In a dispensing machine an optical gauge finds the needle's tip. It hangs under a flat shelf, and this part holds the shelf 67 mm above two round posts. The posts are 24 across with 0.5 chamfers, 71 high, 137 apart, and each passes an M6 screw from above into the deck. The shelf is fixed from above with two M4 screws, 104 apart on the posts' centre line. On the front, no more than 10 mm ahead of that line, a small optical switch is held by two M3 screws, 36 apart, 7 above the posts' tops and centred 5 to the right of the middle. Its lead needs a clip nearby. A careless hand may push the top with 50 N, and the gauge must not shift. 25 a year.

The gauge must keep its place, so I want one stiff piece between posts and shelf with all its threads in solid metal. It is an upright plate 120 wide, 67 high and 16 thick with a foot at each end, milled from a block of 6061-T6. A bent sheet bracket would be cheaper, but it would spring and need nuts for every screw.

The feet are 17 long and 8 high, with 6.6 mm holes over the posts. Both screws go in from above, beside the plate, before the shelf goes on.

The 16 mm thickness puts the switch 8 ahead of the centre line. It also gives the feet a base to resist tipping: 50 N at 67 mm is 3,350 N mm, and over 8 mm and two screws that asks about 210 N of each M6. The same screws hold the posts on the deck, and there it is more: 50 N at 138 mm is 6,900 N mm, and over 11.5 mm and two screws that asks 300 N of each. A tightened M6 clamps with several thousand, so neither joint opens. The top has two M4 threads 10 deep. The front has M3 threads for the switch and two spare ones for the cable clip.

The model, in build123d:

```python
"""Setter stand."""

from build123d import *

RIGHT = (1, 0, 0)
FRONT = (0, -1, 0)
REAR = (0, 1, 0)
UP = (0, 0, 1)
BOTH = (-1, 1)
PITCH = {3: 0.5, 4: 0.7, 5: 0.8, 6: 1, 8: 1.25, 10: 1.5, 24: 3}
CLEAR = {3: 3.4, 4: 4.5, 5: 5.5, 6: 6.6, 8: 9, 10: 11}


def facing(way, points):
    """Places at these points, with their z along way: the side that a screw comes from."""
    return [Location(Plane(p, x_dir=REAR if way[0] else RIGHT, z_dir=way)) for p in points]


def on(origin, places):
    return [origin * p for p in places]


def within(origin, places):
    return on(origin.inverse(), places)


def pair(x, y, centre=(0, 0)):
    return [(centre[0] + s * x, centre[1] + s * y) for s in BOTH]


def level(points, z, way=UP):
    return facing(way, [(x, y, z) for x, y in points])


DEEP_TUBE = 80
WAIST_Z = 770
WAIST_TOP = WAIST_Z + DEEP_TUBE / 2
DECK_T = 20
DECK_Z = WAIST_TOP + DECK_T
FIXTURE_AT, FIXTURE, FIXTURE_POST = (-226, -250), (540, 160, 12), 38
SETTER_AT, SETTER_POST, SETTER, SETTER_EAR, SHELF = (-153, -85), 71, (120, 16, 67), (17, 8), (137, 70, 5)
SETTER_SPARE = pair(4, 0, (-28, 17))
SWITCH = (48, 14, 12)
SWITCH_SCREW_X = 18
SWITCH_GRIP = 9
NEST_SWITCH_AT = (5, -60)
FIXTURE_PLATE = Pos(*FIXTURE_AT, DECK_Z + FIXTURE_POST)
SETTER_STAND = Pos(*SETTER_AT, DECK_Z + SETTER_POST)
PART_SWITCHES = [FIXTURE_PLATE * Pos(*NEST_SWITCH_AT, FIXTURE[2]), SETTER_STAND * facing(FRONT, [(5, -SETTER[1] / 2, SWITCH[1] / 2)])[0]]
SETTER_SCREWS = on(SETTER_STAND, level(pair((SETTER[0] + SETTER_EAR[0]) / 2, 0), SETTER_EAR[1]))
SHELF_SCREWS = on(SETTER_STAND, level(pair(SETTER[0] / 2 - 8, 0), SETTER[2] + SHELF[2]))
SWITCH_SCREWS = [p * hole for p in PART_SWITCHES for hole in level(pair(SWITCH_SCREW_X, 0), SWITCH_GRIP)]


def drill(places, d, depth, start=0, mode=Mode.SUBTRACT):
    """Holes from start to depth under the places."""
    with Locations(*[p * Pos(0, 0, -(start + depth) / 2) for p in places]):
        Cylinder(d / 2, depth - start, mode=mode)


def tap(places, m, grip, length):
    """Blind threads that begin grip under the screws' heads, drilled three pitches deeper."""
    drill(places, m, grip + length, grip)
    drill(places, round(m - PITCH[m], 1), grip + length + 3 * PITCH[m], grip)


def outline(points, radii=0, plane=Plane.XY):
    """A flat face through the corners, rounded by one radius or by one for each."""
    with BuildSketch(plane) as face:
        with BuildLine():
            if radii:
                FilletPolyline(*points, radius=radii, close=True)
            else:
                Polyline(*points, close=True)
        make_face()
    return face.sketch


half, ear = SETTER[0] / 2, SETTER[0] / 2 + SETTER_EAR[0]
with BuildPart() as piece:
    side = [(ear, 0), (ear, SETTER_EAR[1]), (half, SETTER_EAR[1]), (half, SETTER[2])]
    extrude(outline([*side, *[(-x, z) for x, z in side[::-1]]], [1, 1, 3.2, 1, 1, 3.2, 1, 1], Plane.XZ), SETTER[1] / 2, both=True)
    drill(within(SETTER_STAND, SETTER_SCREWS), CLEAR[6], SETTER_EAR[1])
    tap(within(SETTER_STAND, SHELF_SCREWS), 4, SHELF[2], 10)
    tap(within(SETTER_STAND, SWITCH_SCREWS[2:]), 3, SWITCH_GRIP, 9)
    tap(facing(FRONT, [(x, -SETTER[1] / 2, z) for x, z in SETTER_SPARE]), 3, 0, 9)

result = piece.part
```
